Behind a robot's elbow there is a service window that fitters use to wind cable leads and reach screws. Design its lid. The housing's face is flat, with the elbow axis 66 mm inside it and parallel to it. Take the point on the face nearest the axis as datum, measuring across (along the axis) and up. The window runs from −26 to 40 across and −25 to 66 up. M4 threads, 8 deep, are at (±53, 65.5) and (±53, −22.5). A 1 mm gasket is pressed to 0.8 under the lid. The elbow swings between two prongs 142 mm apart, with the datum midway between them, and the arm's floor passes close behind: keep everything, screw heads included, within 107 mm of the axis. Dust and splashes, no other load. We make 300 a year and can't pay for a die.

Swing room decides the height. The lid is 9 mm thick over the 0.8 mm gasket, so its outer face lies 75.8 mm from the axis. The upper edge, 74 mm up, would come to about 106 mm if left square; rounding it by 7 mm brings it to about 103, inside the 107 allowed.

It is sand cast in A356, since a pattern is affordable at this number, and then faced on the land. The outline is 118 × 105 mm, which covers the window and all four threads and still passes between the prongs. A shallow hollow leaves a 5 mm roof and a rim 8.6 to 12.6 mm wide for the gasket. Along the bottom the window reaches 3.7 mm past the rim's inner edge, so there the gasket is held over 5.9 mm only. The screw heads sink into 8 mm counterbores, 6.3 deep, so nothing stands proud as the elbow turns. That leaves 2.7 mm of metal under each head.

CAD program (CadQuery, mm):

```python
"""Back cover. x runs across, z up along the face and y outward; y = 0 is the lid's land, 0.8 mm outside the datum on the housing's face."""

import cadquery as cq

STOCK = 2.5  # on machined faces of castings
CLEARANCE = {3: 3.4, 4: 4.5, 5: 5.5, 6: 6.6, 8: 9, 10: 11, 12: 13.5}


def oblong(width, height, r, inset=0):
    """A rounded rectangle, height along z and width along x."""
    return cq.Sketch().rect(height - 2 * inset, width - 2 * inset).vertices().fillet(r - inset)


BACK_COVER_T = 9
COVER_WALL = 4


def dome(width, height, r, centre_z, bottom, top, inset, radius):
    """A cover's body: a drafted slab whose top edge is rounded."""
    return (
        cq.Workplane("ZX", origin=(0, bottom, centre_z))
        .placeSketch(
            oblong(width, height, r),
            oblong(width, height, r, inset).moved(cq.Location((0, 0, top - bottom))),
        )
        .loft(ruled=True)
        .faces(">Y")
        .edges()
        .fillet(radius)
    )


UNDER_LAND = -STOCK - 8  # where the print of a cover's core ends

skin = dome(118, 105, 10, 21.5, -STOCK, BACK_COVER_T, 0.5, 7)
core = dome(94, 88, 10, 22, UNDER_LAND, BACK_COVER_T - COVER_WALL - 1, 1, 3)

# the stock below the land is machined off
stock = cq.Workplane("ZX", origin=(0, 0, 21.5)).rect(150, 150).extrude(-20)
cover = skin.cut(core).cut(stock)

# rim screws, M4, with their heads seated at y = 2.7
result = (
    cover.copyWorkplane(cq.Workplane("ZX", origin=(0, BACK_COVER_T, 21.5)))
    .rarray(88, 106, 2, 2)
    .cboreHole(CLEARANCE[4], 8, BACK_COVER_T - 2.7)
)
```
